A soft PTFE valve block hangs under a pump frame. Screws can't hold in PTFE for long, so a hidden cross-piece in the block has to take them. Datum: the axis and middle of the hole that it lies in.

- Hole in the block: 5.5 mm across, horizontal, 30 mm long on its axis.
- Two M3 screws come from above, 9 mm to each side of the middle. They reach to 1.7 mm below the axis.
- Each screw passes through a steel spacer, 5 mm outside, whose lower end must stand square 1.8 mm above the axis.
- Screws tightened to 0.5 N·m. Pushing the head sideways pulls each piece up with as much as 40 N, and squeezed seals in the head add a steady 50 N or so.
- Occasional reagent vapour.
- 8,000 a year.

The piece must give steel-to-steel clamping inside a soft block, so the screw load never passes through the PTFE. Round bright bar in 303 stainless fits the drilled hole as it comes. It is sawn to 26 mm, which on the axis ends 2 mm inside each mouth of the hole.

Two 5.5 mm spot faces, 1.8 mm above the axis, give the spacers a flat seat and stop the bar from rolling. The M3 holes go right through, and each screw engages 3.5 mm of thread, more than its own diameter. At 0.5 N·m the clamp is about 830 N, all of it between bar, spacer and frame.

What the PTFE does feel is the pull and the seals' push, about 90 N together. Leaving out the two spacer holes, the bar bears on roughly 87 mm², so the pressure is about 1 MPa. That is low enough to keep creep small.

The model, in build123d:

```python
"""Anchor bar."""

from math import radians, tan
from build123d import *

DRAFT = 0.6
CUT = Mode.SUBTRACT
PUMP_X = 9
SIDES = (-1, 1)
PUMPS, INLETS, PORTS, OUTLETS = ([(k * x, y) for k in SIDES] for x, y in ((PUMP_X, 0), (4, 1.8), (6.8, 3), (9.5, -2.7)))
ANCHOR_D = 5.5
ANCHOR_L = 26
ANCHOR_FACE = 1.8
SPACER_D = 5


def lean(height):
    """How far a drafted wall moves in over its height."""
    return abs(height) * tan(radians(DRAFT))


def turned(*profile, mode=Mode.ADD):
    """A feature revolved about z from (radius, z) corners."""
    add(Solid.revolve(Face(Wire.make_polygon([(r, 0, z) for r, z in profile])), 360, Axis.Z), mode=mode)


def round_(d, z0, z1, draft=0, mode=Mode.ADD):
    """A boss or hole, d across at z0; draft 1 narrows it toward z1, -1 widens it."""
    turned((0, z0), (d / 2, z0), (d / 2 - draft * lean(z1 - z0), z1), (0, z1), mode=mode)


ACROSS = Plane.YZ.location

with BuildPart() as bar:
    with Locations(ACROSS):
        round_(ANCHOR_D, -ANCHOR_L / 2, ANCHOR_L / 2)
    with Locations(PUMPS):
        round_(SPACER_D + 0.5, ANCHOR_FACE, ANCHOR_D, mode=CUT)
        Hole(1.5)

result = bar.part
```
